The drive of a small robot car has to turn a right angle between motor and wheel. This gear does it, with a 3:1 reduction. Use the gear's own axis and z from the gearbox's mounting face.

- Motor pinion: acetal, 9 teeth, module 0.5, 20 degrees, tip radius 2.9. Its axis crosses this one at z 9.4, and it covers radii 5.95 to 10.65. It turns at 9,000 rpm, 1.7 N mm at stall.
- Next gear: 36 acetal teeth, tip radius 9.4, 11.25 mm away, z 8 to 10.4; the step there is 4:1.
- Axle: fixed 2 mm steel pin.
- Support from below at z 5: a 4.5 mm boss, and a rib under the motor mesh from radius 4.7 to 7.7.
- Above, another gear begins at z 12.9.
- Greased; 8,000 a year.

Two meshes at different angles go into one moulding: 27 face teeth on a disc for the motor, and a 9-tooth spur pinion for the next wheel. PA6 suits, since both mates are acetal.

The face teeth stand from z 6.4 to 7.4. The pinion's tips come down to z 6.5, so they clear the roots by 0.1 mm. The teeth span radii 6.7 to 7.7, and their flanks change along that length because the right rolling speed changes with radius.

The mesh pushes the disc away from the motor. Its back therefore lies at z 5.05, only 0.05 mm above the boss and rib, so it can't tip out of mesh.

The spur pinion runs up to z 12.8 and so also carries the gear above, with 0.1 mm between them. Its wall from the 2.1 mm bore to the tooth root is 0.75 mm, enough for a stage that passes about 5 N mm.

The model, in CadQuery:

```python
"""Crown gear."""

from math import acos, cos, pi, radians, sin, tan
import cadquery as cq

BOX_T = 18.8
BOX_MID = BOX_T / 2
GEAR_BORE = 2.1
SEAT_Z = 5
CROWN_PLAY = 0.05
MODULE, PRESSURE, BACKLASH = 0.5, radians(20), 0.06
MOTOR_TEETH, CROWN_TEETH = 9, 27
SMALL = {"crown": 9, "second": 15, "third": 15}
SHIFT = {9: 0.5, 36: -0.5, 15: 0.35, 30: -0.35}
ADDENDUM, DEDENDUM = 1.25, {9: 1.4, 36: 1.4, 15: 1.4, 30: 1.2}  # modules; long teeth stay in mesh when the bores' play is taken up
ADDENDUM_MOST = 1.3  # keeps a land on the tips of the pinions
CROWN_RADII, CROWN_ROOT, CROWN_TIP = (6.7, 7.2, 7.7), 6.4, 7.4
CROWN_Z = (SEAT_Z + CROWN_PLAY, 12.8)  # back, end of its pinion, which holds the third gear 0.45 clear of the motor's pinion


def polar(r, angle):
    return r * cos(angle), r * sin(angle)


def gear_radii(teeth):
    """Root, base and tip radius."""
    pitch = MODULE * teeth / 2
    return pitch - (DEDENDUM[teeth] - SHIFT[teeth]) * MODULE, pitch * cos(PRESSURE), pitch + min(ADDENDUM + SHIFT[teeth], ADDENDUM_MOST) * MODULE


def half_tooth(teeth, r):
    """Half the angle that an involute tooth covers at the radius r."""
    at_r = acos(min(gear_radii(teeth)[1] / r, 1))
    thickness = MODULE * (pi / 2 + 2 * SHIFT[teeth] * tan(PRESSURE)) - BACKLASH
    return thickness / (MODULE * teeth) + tan(PRESSURE) - PRESSURE - tan(at_r) + at_r


def gear(teeth, z0, z1):
    """A spur gear with a tooth on +x."""
    root, base, tip = gear_radii(teeth)
    middle = (base + tip) / 2
    foot, waist, land = (half_tooth(teeth, r) for r in (base, middle, tip))
    pitch = 2 * pi / teeth
    wheel = cq.Workplane("XY", origin=(0, 0, z0)).moveTo(*polar(base, -foot))
    for k in range(teeth):
        at = k * pitch
        wheel = (
            wheel.threePointArc(polar(middle, at - waist), polar(tip, at - land))
            .lineTo(*polar(tip, at + land))
            .threePointArc(polar(middle, at + waist), polar(base, at + foot))
            .lineTo(*polar(root, at + foot))
            .lineTo(*polar(root, at + pitch - foot))
            .lineTo(*polar(base, at + pitch - foot))
        )
    return wheel.close().extrude(z1 - z0)


def crown_tooth():
    """At each radius, the rack tooth that rolls on the motor's pinion there."""
    sections = []
    for radius in CROWN_RADII:
        rolling = radius * MOTOR_TEETH / CROWN_TEETH
        slope = tan(acos(gear_radii(MOTOR_TEETH)[1] / rolling))
        half = pi * radius / CROWN_TEETH - rolling * half_tooth(MOTOR_TEETH, rolling) - BACKLASH
        foot, tip = (half - slope * (z - BOX_MID + rolling) for z in (CROWN_ROOT, CROWN_TIP))
        corners = [(-foot, CROWN_ROOT), (foot, CROWN_ROOT), (tip, CROWN_TIP), (-tip, CROWN_TIP)]
        sections.append(cq.Wire.makePolygon([cq.Vector(radius, y, z) for y, z in corners], close=True))
    return cq.Solid.makeLoft(sections, True)


def make_crown_gear():
    tooth = crown_tooth()
    teeth = cq.Workplane("XY").polarArray(0, 0, 360, CROWN_TEETH).eachpoint(lambda loc: tooth.moved(loc), True)
    return (
        cq.Workplane("XY", origin=(0, 0, CROWN_Z[0]))
        .circle(CROWN_RADII[-1] + 0.1)
        .extrude(CROWN_ROOT - CROWN_Z[0])
        .union(teeth)
        .union(gear(SMALL["crown"], CROWN_ROOT, CROWN_Z[1]))
        .cut(cq.Workplane("XY", origin=(0, 0, CROWN_Z[0])).circle(GEAR_BORE / 2).extrude(CROWN_Z[1] - CROWN_Z[0]))
    )


result = make_crown_gear()
```
